Design the turning member of a laboratory stopcock, which opens a 2 mm passage in a quarter turn. Heights are from the passage's axis. The seat tapers 1:10 on the diameter, from 6.3 mm at 5 mm up to 3.6 mm down, with a 5.7 mm clearance bore below. A washer, 5 to 5.5 mm down, must turn with the plug and can drop 0.4 mm. Below it, round the stem, sits a spring of 3.3 mm bore, and then an M2.5 x 0.35 nut, threaded from 8.2 to 9.7 mm down, that must be able to rise 0.4 mm. Together they pull with 5.5 N. On top goes a flat lever 1.5 mm thick, its heel lying 8.5 to 14.1 mm up; its leg starts 3.6 mm from the axis with a 0.75 mm inside corner. The lever's end, 15.8 mm out, may see 50 N against a stop. Solvents pass through; 20,000 are needed a year.

Everything here is round about one axis except the slot, port and flats, so the plug is turned from brass bar and those are milled or drilled afterwards. Brass laps well.

The cone follows the seat's taper and runs on to 4 mm down, past the seat's end, so that no ledge forms in the seat. It still clears the washer by 1 mm. The 2 mm port leaves 2.5 mm of solid cone round to the passage when shut.

The 7 mm head is slotted right across, parallel to the port, so the lever shows the flow. The slot's lowest 1.2 mm is 1.44 mm wide and grips the lever; above, 1.6 mm leaves room for solder, which ties the cheeks. A groove under the head, down to 4.9 mm, clears the lever's inside corner.

The stem is 3.2 mm, with flats 2.5 mm apart for the washer. A 0.9 mm relief lets the threading tool run out and leaves 2.5 mm of thread, enough for the nut's rise.

The model, in CadQuery:

```python
"""Plug."""

import cadquery as cq

bar = 10
top = bar / 2
edge_r = 0.3
bore_d = 2  # passage and port
seat_d, seat_taper = 6.3, 0.1  # at the top face
ring_h = 0.9
nut_h = 3.8
axis_h = nut_h + ring_h + top
head_d, head_top = 7, 14.1
groove_z, groove_r, groove_d, lip_r = 7.9, 0.8, 4.9, 0.2
cone_top, head_z = groove_z - groove_r, groove_z + groove_r
cone_end, cone_break = -4, 0.1  # past the seat's end, and 1 clear of the washer
key_d, key_flats, key_end = 3.2, 2.5, -6.3  # two flats drive the washer
thread_d = 2.5
relief_d = 2.05
relief_w = 0.9
tail_end, tail_chamfer = -axis_h, 0.2
lever_t = 1.5
slot_z = 8.5
slot_w = lever_t + 0.1  # room for the solder, whose fillet is left off
pinch_w, pinch_h = lever_t - 0.06, 1.2  # the slot's bottom is a press fit, which holds the lever central for soldering


def cone_d(z):
    """Diameter of seat and plug at height z."""
    return seat_d + seat_taper * (z - top)


def rim(d, z):
    """Picks the round edge of diameter d at height z."""
    return lambda e: (
        e.geomType() == "CIRCLE" and abs(e.radius() - d / 2) < 1e-3 and abs(e.Center().z - z) < 1e-3
    )


tail = [
    (0, tail_end),
    (thread_d / 2 - tail_chamfer, tail_end),
    (thread_d / 2, tail_end + tail_chamfer),
    (thread_d / 2, key_end - relief_w),
    (relief_d / 2, key_end - relief_w),
    (relief_d / 2, key_end),
    (thread_d / 2, key_end),
    (key_d / 2, key_end + (key_d - thread_d) / 2),
    (key_d / 2, cone_end),
]

# Tail, thread relief, cone, groove and head
plug = (
    cq.Workplane("XZ")
    .polyline(tail)
    .lineTo(cone_d(cone_end) / 2, cone_end)
    .lineTo(cone_d(cone_top) / 2, cone_top)
    .threePointArc((groove_d / 2, groove_z), (groove_d / 2 + groove_r, head_z))
    .lineTo(head_d / 2, head_z)
    .lineTo(head_d / 2, head_top)
    .lineTo(0, head_top)
    .close()
    .revolve(360, (0, 0), (0, 1))
)
plug = plug.edges().filter(rim(head_d, head_top)).fillet(edge_r)
plug = plug.edges().filter(rim(head_d, head_z)).fillet(lip_r)
plug = plug.edges().filter(rim(cone_d(cone_top), cone_top)).fillet(lip_r)
plug = plug.edges().filter(rim(cone_d(cone_end), cone_end)).fillet(cone_break)

# Port, parallel to the lever
plug = plug.cut(cq.Workplane("XZ").circle(bore_d / 2).extrude(head_d / 2, both=True))

# Slot for the lever, narrower at its bottom
for width, floor in ((slot_w, slot_z + pinch_h), (pinch_w, slot_z)):
    plug = plug.cut(
        cq.Workplane("XY", origin=(0, 0, floor))
        .box(width, 2 * head_d, head_top - floor, centered=(True, True, False))
    )

# Flats for the washer
plug = plug.cut(
    cq.Workplane("XY", origin=(0, 0, key_end))
    .rarray(key_flats + head_d, 1, 2, 1)
    .rect(head_d, head_d)
    .extrude(cone_end - key_end)
)

result = plug
```
